This part hangs a gripper under a robot's last axis and distributes its air at 6 bar. Datum: the tool axis, z from the robot's flange towards the tool.

At z = 33 it meets a 40 mm neck with 4 mm pins at y = ±14. Four M5 screws on a 31.5 mm circle, at 45°, pass through both into the flange. At z = 74 it meets the edge of a 10 mm plate centred on y = −23, with M5 threads at x = −9 and 10 and pin holes at x = −16 and 17.

Five 4 mm hoses come from +x: close, open, two for blowing, and one reporting closing pressure. Close and open leave downwards near the axis, each with a gauge point; a nozzle blows down at (27, −23). A hose bundle crosses the −x, −y corner as low as z = 44.5. A sensor line needs a 7 mm way in from +x beneath the neck. The block also holds the hoses' clip, by an M5 screw from above at (14, −38.5); that line's terminal box on the +x face, by two M3 screws at y = 14, z = 38.5 and 55.5; and two cable-tie mounts on the +y face, by an M3 screw each at x = 5: z = 39 for the line to a sensor splitter, z = 60 for the hoses.

Axis peak: 6 N m. Coolant. 450 yearly.

Loose tees and hoses would catch swarf, so the air runs inside one block, 53 × 65 × 41 mm, milled from 6061 and anodised.

The ways for closing and opening lie at z = 50 and 62, which leaves 7.8 mm of metal between them. They enter from +x, run along the front, turn back between the flange screws and drop to outlets on x = 0. All are 4.2 mm, the tapping size for M5, so one drill makes ways and ports. Plugs close the drillings on the front, next to the gauge points. The fifth port taps the closing way, and both blowing ports open into the nozzle's drilling.

A 12 mm deep step at the corner, down to z = 45, lets the hose bundle pass. A 7 mm groove takes the sensor line.

The flange screws' heads are sunk from below and the plate's from above. Pins carry the torque: 6 N m over 28 mm is 214 N each.

The model, in CadQuery:

```python
"""Tool head."""

import math
import cadquery as cq

DOWEL_PLAY = 0.02  # in the part that comes off its dowels
PITCH = {2.5: 0.45, 3: 0.5, 4: 0.7, 5: 0.8, 6: 1, 8: 1.25}
CLEARANCE = {2.5: 2.9, 3: 3.4, 4: 4.5, 5: 5.5, 6: 6.6, 8: 9, 12: 13.5}


def polar(radius, angles):
    return [(radius * math.cos(math.radians(a)), radius * math.sin(math.radians(a))) for a in angles]


def mirrored(spots):
    """The same spots, in the coordinates of a face that looks to -z."""
    return [(x, -y) for x, y in spots]


def drill(body, plane, spots, d, depth, kind="plain"):
    """Cuts like holes (plain, tapped, reamed, flat or through) that go down from a plane.
    A thread is drawn plain, with its drilled end below it."""
    points = [(0, 0), (d / 2, 0), (d / 2, -depth)]
    end, tip = depth, d
    if kind in ("tapped", "reamed"):
        tip = d - (PITCH[d] if kind == "tapped" else 0.2)
        end = depth + (2 * PITCH[d] if kind == "tapped" else 0.5)
        points += [(tip / 2, -depth), (tip / 2, -end)]
    points.append((0, -end - (0 if kind in ("through", "flat") else 0.3 * tip)))
    hole = cq.Workplane("XZ").polyline(points).close().revolve(360, (0, 0, 0), (0, 1, 0)).val()
    return body.cut(cq.Workplane(plane).pushPoints(spots).eachpoint(lambda spot: hole.moved(spot), True))


PORT = 5  # M5 air ports
PORT_STUD = 4
PORT_DEPTH = PORT_STUD + 1.3
CLIP_BAND = 2.3  # steel and its coating


def clip_reach(d):
    """From the bundle's middle to the screw of a P-clip."""
    return d / 2 + 7.5


FLANGE_CIRCLE = 31.5
FLANGE_SPOTS = polar(FLANGE_CIRCLE / 2, (45, 135, 225, 315))
HOSE_BUNDLE = 11
NECK = (40, 33)  # diameter and end; the hoses and the sensor line wind on it as axis 6 turns
NECK_DOWELS = [(0, -14), (0, 14)]
LINE_GROOVE = ((15, 40), 7, 3.2, (13, 42))  # takes that line under the hoses, through neck and head: x, width, corner radius, z
NECK_CLIP_ANGLE = -70  # where the hoses are fast on the tool
NECK_CLIP_RADIUS = (NECK[0] + HOSE_BUNDLE) / 2 + CLIP_BAND + 0.2
HEAD = ((-20, 33), (-44, 21), (NECK[1], 74))  # the block that shares out the air
HEAD_CORNER = 1.5
HEAD_EDGE = 0.5
HEAD_STEP = ([(3, -60), (3, -21), (-9, -21), (-36, 6), (-36, -60)], 12)  # the hoses dive here, out of the way of their next turn: plan and depth
HEAD_TOP = cq.Plane((0, 0, HEAD[2][0]), (1, 0, 0), (0, 0, -1))
HEAD_BOTTOM = cq.Plane((0, 0, HEAD[2][1]), (1, 0, 0), (0, 0, 1))
HEAD_FRONT = cq.Plane((0, HEAD[1][0], 0), (1, 0, 0), (0, -1, 0))
HEAD_BACK = cq.Plane((0, HEAD[1][1], 0), (-1, 0, 0), (0, 1, 0))
HEAD_SIDE = cq.Plane((HEAD[0][1], 0, 0), (0, 1, 0), (1, 0, 0))
FLANGE_SCREW = (5, 50, 43.5)  # through head and adapter: size, length, seat
CARRIER_Y = (-28, -18)
CARRIER_MIDDLE = sum(CARRIER_Y) / 2
CARRIER_SCREW = (5, 30, 21)  # size, length, and the depth of its counterbore
CARRIER_SCREWS = [(x, CARRIER_MIDDLE) for x in (-9, 10)]
CARRIER_DOWELS = [(x, CARRIER_MIDDLE) for x in (-16, 17)]
TOOL_DOWEL = (4, 10)  # two at each joint between adapter, head, carrier plate and gripper
AIR_WAY = 4.2
WAY_FRONT = -35  # the drillings for closing and opening run along the head's front, then back between the flange screws, and down
WAY_LEVELS = (50, 62)  # close, open
WAY_OUTLETS = (5, -9)
NIPPLE_PLACES = (13, -13)
NOZZLE_AT = (27, CARRIER_MIDDLE)
HEAD_INLETS = {"close": (WAY_FRONT, WAY_LEVELS[0]), "open": (WAY_FRONT, WAY_LEVELS[1]), "blow 1": (CARRIER_MIDDLE, WAY_LEVELS[0]),
               "blow 2": (CARRIER_MIDDLE, WAY_LEVELS[1]), "sense": (0, WAY_LEVELS[0])}
HEAD_TIES = [(-5, 39), (-5, 60)]  # on the back, for the splitter's line and for the hoses
COUPLING_AT = (14, 47)
COUPLING_SCREWS = [(0, -8.5), (0, 8.5)]

# plane, spots, diameter, depth, kind
HEAD_HOLES = {
    "flange heads": (HEAD_BOTTOM, FLANGE_SPOTS, 9.5, HEAD[2][1] - FLANGE_SCREW[2], "flat"),
    "carrier dowels": (HEAD_BOTTOM, CARRIER_DOWELS, TOOL_DOWEL[0], TOOL_DOWEL[1] / 2, "reamed"),
    "down way 1": (HEAD_BOTTOM, [(0, WAY_OUTLETS[0])], AIR_WAY, HEAD[2][1] - WAY_LEVELS[0]),
    "down way 2": (HEAD_BOTTOM, [(0, WAY_OUTLETS[1])], AIR_WAY, HEAD[2][1] - WAY_LEVELS[1]),
    "down way 3": (HEAD_BOTTOM, [NOZZLE_AT], AIR_WAY, HEAD[2][1] - WAY_LEVELS[0]),
    "outlets": (HEAD_BOTTOM, [(0, y) for y in WAY_OUTLETS], PORT, PORT_DEPTH, "tapped"),
    "nozzle": (HEAD_BOTTOM, [NOZZLE_AT], PORT, 6.5, "tapped"),
    "flange screws": (HEAD_TOP, FLANGE_SPOTS, CLEARANCE[5], FLANGE_SCREW[2] - NECK[1], "through"),
    "neck dowels": (HEAD_TOP, NECK_DOWELS, TOOL_DOWEL[0] + DOWEL_PLAY, TOOL_DOWEL[1] / 2 + 0.5, "reamed"),
    "carrier heads": (HEAD_TOP, mirrored(CARRIER_SCREWS), 9.5, CARRIER_SCREW[2], "flat"),
    "carrier screws": (HEAD_TOP, mirrored(CARRIER_SCREWS), CLEARANCE[5], HEAD[2][1] - NECK[1], "through"),
    "clip": (HEAD_TOP, mirrored(polar(NECK_CLIP_RADIUS + clip_reach(HOSE_BUNDLE), [NECK_CLIP_ANGLE])), 5, 9.7, "tapped"),
    "front way 1": (HEAD_SIDE, [(WAY_FRONT, WAY_LEVELS[0])], AIR_WAY, HEAD[0][1]),
    "front way 2": (HEAD_SIDE, [(WAY_FRONT, WAY_LEVELS[1])], AIR_WAY, HEAD[0][1] - NIPPLE_PLACES[1]),
    "sense way": (HEAD_SIDE, [HEAD_INLETS["sense"]], AIR_WAY, HEAD[0][1]),
    "cross way 1": (HEAD_FRONT, [(0, WAY_LEVELS[0])], AIR_WAY, WAY_OUTLETS[0] - HEAD[1][0]),
    "cross way 2": (HEAD_FRONT, [(0, WAY_LEVELS[1])], AIR_WAY, WAY_OUTLETS[1] - HEAD[1][0]),
    "inlets": (HEAD_SIDE, list(HEAD_INLETS.values()), PORT, 8, "tapped"),
    "plugs": (HEAD_FRONT, [(0, z) for z in WAY_LEVELS], PORT, PORT_DEPTH, "tapped"),
    "nipples": (HEAD_FRONT, list(zip(NIPPLE_PLACES, WAY_LEVELS)), PORT, 11, "tapped"),
    "coupling": (HEAD_SIDE, [(COUPLING_AT[0] + y, COUPLING_AT[1] + z) for y, z in COUPLING_SCREWS], 3, 7, "tapped"),
    "ties": (HEAD_BACK, HEAD_TIES, 3, 6, "tapped"),
}


def make_tool_head():
    head = (
        cq.Workplane("XY", origin=(HEAD[0][0], HEAD[1][0], HEAD[2][0]))
        .box(*(high - low for low, high in HEAD), centered=False)
        .edges("|Z").fillet(HEAD_CORNER)
        .faces("<Z or >Z").edges().chamfer(HEAD_EDGE)
    )

    plan, depth = HEAD_STEP
    middle = HEAD[2][0] + depth / 2
    step = (
        cq.Workplane("XY", origin=(0, 0, HEAD[2][0]))
        .polyline(plan).close().extrude(depth)
        .edges(cq.selectors.NearestToPointSelector((*plan[1], middle))).fillet(5.5)
        .edges(cq.selectors.NearestToPointSelector((*plan[2], middle))).fillet(12)
    )

    (start, end), width, radius, (low, high) = LINE_GROOVE
    groove = (
        cq.Workplane("XY", origin=(start, 0, low))
        .box(end - start, width, high - low, centered=(False, True, False))
        .edges("|Z and <X").fillet(radius)
    )

    head = head.cut(step).cut(groove)
    for holes in HEAD_HOLES.values():
        head = drill(head, *holes)
    return head


result = make_tool_head()
```
